A 160 g suction fan in a robot vacuum runs at 36,000 rpm and is clamped between the chassis floor and an air duct, with one of these parts at each end to keep its hum out of the shell. Both gaps are 1.7 mm. Below, the fan's foot is 36 mm across and stands in a collar of 38.8 mm bore. Above, the fan's round inlet and the hole in the duct are both 28 mm across, and the joint must hold 20 kPa of suction. The same part should serve both ends, which makes 120,000 a year.

The upper joint sets the inside and the lower one the outside. A 28 mm bore leaves the inlet free, and a 38 mm outside drops into the collar with 0.4 mm all round, which centres the ring under the fan's foot. That leaves a band 5 mm wide, and the 36 mm foot rests on 4 mm of it.

Firm closed-cell foam, 2.5 mm thick, is squeezed to 1.7 mm, about a third. This presses the fan from both sides, so it needs no screws that would carry vibration into the chassis, and it seals the inlet. The suction sets how firm: 20 kPa over the 28 mm inlet lifts the fan with 12 N, far more than its own weight of 1.6 N. A foam that presses back with at least 30 kPa at this squeeze, or 12 N on the 4 mm under the foot, keeps the lower ring loaded. A much softer foam would let the fan rise off that ring under suction, and sag at bumps.

The rings are cut on a steel-rule die from self-adhesive sheet, so each stays where it is put while the fan is lowered in.

The part in CadQuery (millimetres):

```python
"""Fan ring."""

import cadquery as cq

FAN_RING = (38, 28, 2.5)

result = (
    cq.Workplane("XY")
    .circle(FAN_RING[0] / 2)
    .circle(FAN_RING[1] / 2)
    .extrude(FAN_RING[2])
)
```
